Grit and grass must be kept from a racing drone's circuit boards on its left side, and 400 such covers are needed a year. Heights are from the floor plate, x is to the left of centre, and the nose points to -y.

In front, the nose block has an upright groove at x = 11, y = -25.5, 1.9 mm wide, 2.3 mm deep and 20 mm tall. The block's side, which the cover laps, is at x = 14.2. Behind, a 3.5 mm post stands at (10.5, 38), and only its lowest 4 mm is free. The deck's edge is at x = 13.3, from 20 to 22 mm up. Three 1.2 mm wires lie side by side on each arm, which run out at 45 degrees. A USB plug, 10.6 x 8.5 mm, enters at y = 0, 12.75 mm up. A camera screw at y = -31, 9 mm up, needs a key. Propellers sweep a 31.5 mm radius about (46, ±46).

The cover needs no screws. A tongue 1.6 mm thick drops into the nose's groove, and an eye 4 mm high drops over the rear post. The deck above the tongue and the part above the eye then keep it down.

The wall is 1.2 mm thick, or 1.05 mm where it laps the nose, and follows a curve out to x = 17.8, which stays about 2 mm clear of the propellers. Over each arm a hood swells outward, with a tunnel 4.8 mm wide for the wires. The tunnel is tallest inside, where they rise to the board.

A window of 11.5 x 9 mm passes a USB plug with rounded corners, and a notch leaves the camera screw open. Left bare, the window would let grit in to the boards in flight, so each cover is fitted with a piece of 19 mm vinyl electrical tape, 17 mm long, stuck over it from outside. The tape laps the wall by at least 3.7 mm all round. It is peeled off for the plug, and a fresh piece must go on before the next flight. An aerial's lead leaves only on the right, through this cover's mirror image, so I ask that cover's designer to add a notch there, 3 mm wide and 3.2 mm high at y = 12.5. Here it would be just a hole for grit, so the left cover has none. I print it standing in PETG on a brim. The hoods narrow upward and the shoulder inside slopes at 45 degrees, so neither needs support. The lip above the camera screw's notch does, as its last 2.5 mm hang free. PETG keeps this thin wall out of the propellers, but it will crack in hard crashes.

The model, in CadQuery:

```python
"""Left panel. Closes the body's side: a shoulder against the top plate, a hood over each arm's wires, a tongue in the nose and an eye on the rear standoff."""

import cadquery as cq

BOTTOM_Z, BOTTOM_T, TOP_T = 2, 3, 2
POST_D, POST_L = 3.5, 20
DECK_Z = BOTTOM_Z + BOTTOM_T
REAR_POST = (10.5, 38)
NOSE_Y, TAIL_Y = -38, 41
WAIST_HALF = 17.8
TOP_HALF = 13.3
CHEEK_OUT = 14.2
CHEEK_REAR = -25.5
PRINT_PLAY = 0.15
CAMERA_SCREW_BORE = 4
TONGUE_X, TONGUE_T, TONGUE_L = 11, 1.6, 2  # a side panel's hold in the nose
PANEL_WALL = 1.2
PANEL_FRONT, PANEL_REAR = -33.5, 35
PANEL_LINE = ((CHEEK_OUT + PANEL_WALL, CHEEK_REAR), (17.2, -12), (WAIST_HALF, 5), (WAIST_HALF, 20), (16.2, 30), (13.2, REAR_POST[1]))
SHOULDER_Z, SHOULDER_X = 22.5, 15.2
PANEL_CHIN_Z, PANEL_TOP_ENDS, PANEL_TOE = 17, (-26, 27), -29.5
HOOD_ROOT_X, HOOD_TIP_R = 11, 4
HOODS = {  # y: rows of height, x of the tip, half length at the root
    -18.5: ((0, 23.5, 13.5), (4, 23, 13.5), (12, 16.5, 8)),
    20: ((0, 25, 13.5), (5, 25, 13.5), (13, 17.5, 8)),
}
TUNNEL_W, TUNNEL = 4.8, ((18, 7), (27, 4), (34, 1.8))  # along the arm, height
USB_WINDOW = (11.5, 9)  # passes a USB micro-B plug of 10.6 x 8.5; taped over in flight
SLEEVE_D, EYE_H = 5.7, 4
CAMERA_Y = -31
CAMERA_Z = 14
NUT_H = 1.6
BOARD_T = 1.6
GROMMET_FLANGE = 2.25
GROMMET_H = BOARD_T + 2 * GROMMET_FLANGE
ESC_Z = DECK_Z + NUT_H + GROMMET_FLANGE
FC_Z = ESC_Z + GROMMET_H
USB_Z = FC_Z + BOARD_T + 1.2


def panel_plan(inset):
    """All that lies inside the side panel's outer line, less inset."""
    line = [(x - inset, y) for x, y in PANEL_LINE]
    return (
        cq.Workplane("XY")
        .moveTo(*line[0])
        .spline(line[1:], tangents=((0, 1), (-0.45, 1)), includeCurrent=True)
        .lineTo(0, line[-1][1])
        .lineTo(0, NOSE_Y)
        .lineTo(line[0][0], NOSE_Y)
        .close()
    )


height, shoulder, edge = POST_L + TOP_T, SHOULDER_Z - DECK_Z, TOP_HALF + PRINT_PLAY

room_section = (
    cq.Workplane("XZ")
    .polyline([(0, 0), (WAIST_HALF, 0), (WAIST_HALF, POST_L - (WAIST_HALF - edge)), (edge, POST_L), (edge, height), (0, height)])
    .close()
    .extrude(TAIL_Y, both=True)
)
nose_room = cq.Workplane("XY", origin=(0, NOSE_Y + 2 * PRINT_PLAY, 0)).box(
    2 * (CHEEK_OUT + PRINT_PLAY), CHEEK_REAR - NOSE_Y, height, centered=(True, False, False)
)
room = panel_plan(PANEL_WALL).extrude(height).intersect(room_section).union(nose_room)

section = (
    cq.Workplane("XZ")
    .moveTo(0, height)
    .lineTo(SHOULDER_X, height)
    .radiusArc((WAIST_HALF + 0.3, shoulder), 6)
    .lineTo(WAIST_HALF + 0.3, 0)
    .lineTo(0, 0)
    .close()
    .extrude(TAIL_Y, both=True)
)
side = (
    cq.Workplane("YZ")
    .polyline([
        (PANEL_TOE, 0), (TAIL_Y, 0), (TAIL_Y, EYE_H), (PANEL_REAR, EYE_H), (PANEL_REAR, PANEL_CHIN_Z - DECK_Z), (PANEL_TOP_ENDS[1], height),
        (PANEL_TOP_ENDS[0], height), (PANEL_FRONT, PANEL_CHIN_Z - DECK_Z), (PANEL_FRONT, CAMERA_Z - DECK_Z - CAMERA_SCREW_BORE),
    ])
    .close()
    .extrude(2 * WAIST_HALF)
)
panel = panel_plan(0).extrude(height).intersect(section).intersect(side)

for y, rows in HOODS.items():
    wires = []
    for z, tip, length in rows:
        row = cq.Wire.makePolygon(
            [cq.Vector(HOOD_ROOT_X, y - length, z), cq.Vector(tip, y, z), cq.Vector(HOOD_ROOT_X, y + length, z)], close=True
        )
        wires.append(row.fillet2D(HOOD_TIP_R, [max(row.Vertices(), key=lambda v: v.X)]))
    panel = panel.union(cq.Workplane(obj=cq.Solid.makeLoft(wires)))
panel = panel.cut(room)

tunnel = (
    cq.Workplane("XZ")
    .polyline([(TUNNEL[0][0], 0), (TUNNEL[-1][0], 0), *TUNNEL[::-1]])
    .close()
    .extrude(TUNNEL_W / 2, both=True)
)
for angle in (-45, 45):
    panel = panel.cut(tunnel.rotate((0, 0, 0), (0, 0, 1), angle))

eye = cq.Workplane("XY").center(*REAR_POST).circle(SLEEVE_D / 2 + 0.2).extrude(EYE_H)
post = cq.Workplane("XY").center(*REAR_POST).circle(POST_D / 2 + PRINT_PLAY).extrude(height)
panel = panel.union(eye).cut(post)

tongue_x, tongue_y = TONGUE_X - TONGUE_T / 2, CHEEK_REAR + 2 * PRINT_PLAY
tongue_l = TONGUE_L + 2 * PRINT_PLAY
web = cq.Workplane("XY", origin=(tongue_x, tongue_y, 0)).box(
    CHEEK_OUT + PANEL_WALL / 2 - tongue_x, TONGUE_T, POST_L - 0.2, centered=False
)
tongue = cq.Workplane("XY", origin=(tongue_x, tongue_y - tongue_l, 0)).box(TONGUE_T, tongue_l, POST_L - 0.2, centered=False)
panel = panel.union(web.union(tongue))

# notch for the camera screw and its key
notch = (
    cq.Workplane("YZ", origin=(0, PANEL_FRONT, CAMERA_Z - DECK_Z))
    .slot2D(2 * (CAMERA_Y - PANEL_FRONT) + CAMERA_SCREW_BORE, CAMERA_SCREW_BORE)
    .extrude(2 * WAIST_HALF)
)
usb_window = (
    cq.Workplane("YZ", origin=(0, 0, USB_Z - DECK_Z))
    .placeSketch(cq.Sketch().rect(*USB_WINDOW).vertices().fillet(2))
    .extrude(2 * WAIST_HALF)
)
panel = panel.cut(notch).cut(usb_window)

result = panel
```
